A 2 mm switch lead runs down a groove in the edge of an aluminium bar, inside a sampler's column. Guide blocks slide past close by. Keep the lead in its groove.

Datum: lead screw axis, top of the column plate, 26 above the column tube's foot; x right, y back, z up.
- Bar's edge face: x -9, from y -32 to -24
- Groove: y -31.2 to -28.6, z -21 to 184; the lead enters and leaves at its ends
- M2 threads at y -26.3, z -4, 52, 108 and 164
- Guide blocks sweep everything behind y -22
- The column's wall is at x -13.5, and socket heads 2 mm high must fit too

One per sampler, 200 a year.

All the room there is lies sideways, 4.5 mm to the column's wall. A flat strip of 0.8 mm stainless with its screw heads takes 2.8 and leaves 1.7.

Its width is set by the moving blocks. The strip ends at y -24, flush with the bar, so they pass 2 mm behind it. On the other side it stops 0.2 short of the bar's face and covers the groove completely.

It runs from z -10 to 170. That leaves 11 mm of groove open below and 14 above, where the lead bends in and out. Four 2.4 mm holes, 56 apart, hold it flat.

It is cut by laser. The edges are brushed, because the lead crosses them at both ends, and the strip is then passivated.

The part in build123d (millimetres):

```python
"""Lead cover. Shuts the Z home switch's lead into the spine's groove"""

from build123d import *

RIGHT = (1, 0, 0)
LEFT = (-1, 0, 0)
BACK = (0, 1, 0)


def grid(xs, ys, zs):
    """Every combination of the given coordinates; each is a number or several."""
    many = lambda v: [v] if isinstance(v, (int, float)) else list(v)
    return [(x, y, z) for x in many(xs) for y in many(ys) for z in many(zs)]


def both(half, middle=0):
    return middle - half, middle + half


def row(middle, pitch, count):
    return [middle + pitch * (k - (count - 1) / 2) for k in range(count)]


CLEAR = {2: 2.4, 2.5: 2.9, 3: 3.4, 4: 4.5, 5: 5.5}  # ISO 273, medium
FLAG = 0.8
TUBE_X = both(15)
TUBE_WALL = 1.5
PLATE_Y = (-37, -32)
SPINE_X = (-9, TUBE_X[1] - TUBE_WALL)
SPINE_FACE = -24
DUCT_COVER_Z, DUCT_SCREWS = (-10, 170), grid(SPINE_X[0], -26.3, row(80, 56, 4))


def facing(point, way):
    """A place whose -z points along way: how a screw sits, and how a hole is drilled."""
    return Plane(point, x_dir=BACK if way[0] else RIGHT, z_dir=-Vector(way)).location


def rod(points, way, d, long, mode=Mode.ADD):
    with Locations(*[facing(p, way) for p in points]):
        Cylinder(d / 2, long, align=(Align.CENTER, Align.CENTER, Align.MAX), mode=mode)


def drill(points, way, d, deep):
    rod(points, way, d, deep, Mode.SUBTRACT)


def window(u, v, radius=0, mode=Mode.ADD):
    """A rectangle between two u and two v."""
    with Locations((sum(u) / 2, sum(v) / 2)):
        RectangleRounded(u[1] - u[0], v[1] - v[0], radius, mode=mode) if radius else Rectangle(u[1] - u[0], v[1] - v[0], mode=mode)


def across_x(x):
    """Sketch plane with u = y and v = z."""
    return Plane.YZ.offset(x)


with BuildPart() as cover:
    with BuildSketch(across_x(SPINE_X[0])):
        window((PLATE_Y[1] + 0.2, SPINE_FACE), DUCT_COVER_Z, 1)
    extrude(amount=-FLAG)
    drill(DUCT_SCREWS, LEFT, CLEAR[2], FLAG)

result = cover.part
```
